We need the side rim of the robot's rear equipment opening, one each side, 60 a year. It carries the lid's screws and foam seal and is welded in between the tail wall and the step wall, 307 mm apart, with its top level with theirs.

Measure x forward from the tail wall and y inward from the hull side.

- An arm bracket 15 mm thick rises along the side from x = 0 to 140. Leave it about 1 mm for sealant.
- Lid screws, M4 with 8 mm spacers: x = 11, 155 and 296, y = 23.
- Foam seal, 4 mm wide: y = 29 to 33.
- An electronics shelf is lowered through the opening; its edge passes at y = 34.5.

Expect 100 N from a hand on the lid, rain outside, and paint over everything.

The ledge is a flat strip with a step in it, so I cut it by laser from 5 mm 5052 sheet, which welds well to a sheet hull. It is 33 mm wide where it reaches the hull side. Beside the bracket it is cut back to y = 16, which leaves the 1 mm gap and a strip 17 mm wide. The inner edge ends with the seal at y = 33, so the shelf passes with 1.5 mm to spare.

The narrow strip spans 141 mm. With 100 N in its middle and both ends held, it sees 100 x 141 / 8 / 71 mm3 = 25 MPa, which is little for this alloy.

Five millimetres also gives the M4 screws seven turns of thread, so the three holes are tapped straight through and need no nuts. They lie outside the seal but open into the hull below, so the screws need thread lock to keep water out. The piece is flat and its holes go through, so turned over it fits the other side.

The part in CadQuery (millimetres):

```python
"""Rear ledge.

X runs forward from the robot's middle axle and Y outward from its midline, so the brief's x is X + 445 and its y is 164 - Y.
Z = 0 is the middle of the sheet; with Z up this is the left ledge.
"""

import cadquery as cq

TAIL = -450
STEP = -133
HULL_HALF = 170
HULL_T = 6
WALL_T = 5
SIDE_IN = HULL_HALF - HULL_T
LID_PLAY = 1
REAR_OPENING = 131
REAR_LID_SCREWS = [(x, 141) for x in (-434, -290, -149)]
BRACKET_T = 15
BRACKET_X = (TAIL + WALL_T, -305)
BRACKET_IN = SIDE_IN - BRACKET_T

# The gap round the shoulder bracket is filled with sealant, which is left out
back, front, notch, edge = TAIL + WALL_T, STEP - WALL_T, BRACKET_X[1] + LID_PLAY, BRACKET_IN - LID_PLAY
ledge = (
    cq.Workplane("XY")
    .polyline([(back, REAR_OPENING), (front, REAR_OPENING), (front, SIDE_IN), (notch, SIDE_IN), (notch, edge), (back, edge)])
    .close()
    .extrude(WALL_T / 2, both=True)
    .edges("|Z")
    .edges(cq.selectors.NearestToPointSelector((notch, edge, 0)))
    .fillet(1)
    .faces(">Z")
    .workplane(origin=(0, 0, 0))
    .pushPoints(REAR_LID_SCREWS)
    .hole(4)
)

result = ledge
```
